A servo on a model aircraft's left flank works a tail flap far behind it, and this rod carries the motion. Its datum is the eye in the servo's arm: a 1 mm hole, running sideways, in a plastic arm 1.4 mm thick. The eye moves ±5 mm fore and aft. The rod must pass a fixed guide with a 1.2 mm hole, 142 mm aft, 28.5 mm inboard and 3 mm up, where it runs parallel to the boom. The flap's eye is 318 mm aft, 13 mm inboard and 21 mm up. From there a separate link of 0.9 mm wire comes 34 mm forward, and the two are joined side by side in a 16 mm sleeve, where the length is set. The push is up to 0.6 N, in the open air. Ten a year.

Wire does everything here: it reaches round the corners, hooks into the arm without a fitting and flexes a little as the arm swings. I take spring steel of 0.9 mm. On the longest free span, 178 mm, it buckles at about 2 N, against 0.6 N of push.

The front end is a Z-bend: a 4 mm tail, a 5.6 mm step through the eye, then the rod itself. With bends of 1.8 mm radius the step keeps 1.5 mm of straight wire, just enough for the 1.4 mm arm. The play in the eye is 0.1 mm.

At the guide the wire has to slide by 5 mm each way, so it is straight for 16 mm before and behind. Neither kink then reaches the hole. As bent, the wire lies 0.9 mm off the hole's centre and springs across.

The rear end is plain and lies beside the link for the sleeve's 16 mm. Shifting the lap centres the flap, so the rod itself needs no exact length.

The part in CadQuery (millimetres):

```python
"""Left pushrod."""

from math import cos, radians
import cadquery as cq

LEFT, RIGHT = -1, 1
HULL_W = 30
WING_X, WING_Z, INCIDENCE = 188, 101, 2
BOOM_DROP = 8
TAIL_X = 354
DIHEDRAL = 35
TAIL_T = 5
HINGE_X = 106
HORN_Y = 30
HORN_H = 12
GUIDE_X = 284
GUIDE_RISE = 6
GUIDE_ROD_Y = 2.2
WIRE_D, WIRE_BEND_R, Z_STEP, Z_TAIL, GUIDE_RUN = 0.9, 1.8, 5.6, 4, 16  # Z-bends
LINK_L = 34
SLEEVE_L = 16
SERVO_X = 330
SERVO_Z = 77
ARM_R = 9
ARM_T = 1.4
ARM_Z = 15
WING = cq.Location((WING_X, 0, WING_Z), (0, 1, 0), INCIDENCE)
BOOM = WING * cq.Location((0, 0, -BOOM_DROP))
BOOM_NEST = TAIL_T / 2 / cos(radians(DIHEDRAL))  # the boom lies where the panels' middle planes meet
TAIL = BOOM * cq.Location((TAIL_X, 0, BOOM_NEST))
SIDES = (LEFT, RIGHT)
PANEL = {s: TAIL * cq.Location((0, 0, 0), (1, 0, 0), s * DIHEDRAL) for s in SIDES}
SERVO = {s: cq.Location(cq.Plane((SERVO_X, s * HULL_W / 2, SERVO_Z), (0, 0, 1), (0, s, 0))) for s in SIDES}


def at(place, x=0, y=0, z=0):
    return cq.Vector((place * cq.Location((x, y, z))).toTuple()[0])


def way(place, x=0, y=0, z=0):
    return at(place, x, y, z) - at(place)


def arm_eye(side):
    return at(SERVO[side], ARM_R, 0, ARM_Z + ARM_T / 2)


def horn_eye(side):
    return at(PANEL[side], HINGE_X, side * HORN_Y, HORN_H)


def guide_point(side, run):
    return at(BOOM, GUIDE_X + run, side * GUIDE_ROD_Y, GUIDE_RISE)


def link_place(side):
    """At the horn's eye: y outward along the hinge, x aft in the plane that holds the pushrod."""
    out, aft = way(PANEL[side], y=side), horn_eye(side) - guide_point(side, GUIDE_RUN)
    return cq.Location(cq.Plane(horn_eye(side), aft - out * aft.dot(out), aft.cross(out)))


LINK_AIM = (
    at(link_place(RIGHT).inverse, *guide_point(RIGHT, GUIDE_RUN).toTuple()) + cq.Vector(0, Z_STEP / 2, 0)
).normalized()


def pushrod_path(side):
    """From the servo arm's eye: a Z-bend, in to the guide on the boom, and out again to lie on the horn link."""
    eye, step = arm_eye(side), cq.Vector(0, side * Z_STEP / 2, 0)
    lift = way(link_place(side), z=side * WIRE_D)
    link_end = cq.Vector(0, -Z_STEP / 2, 0) + LINK_AIM * (LINK_L - SLEEVE_L)
    end = at(link_place(side), *link_end.toTuple())
    run = [p + lift - eye for p in (guide_point(side, -GUIDE_RUN), guide_point(side, GUIDE_RUN), end)]
    return [step * -1 - cq.Vector(Z_TAIL, 0, 0), step * -1, step, *run]


points = pushrod_path(LEFT)
radius = WIRE_BEND_R
d = WIRE_D

path = cq.Wire.makePolygon(points).fillet(radius)

result = (
    cq.Workplane("YZ", origin=points[0].toTuple())
    .circle(d / 2)
    .sweep(cq.Workplane(obj=path), transition="transformed")
)
```
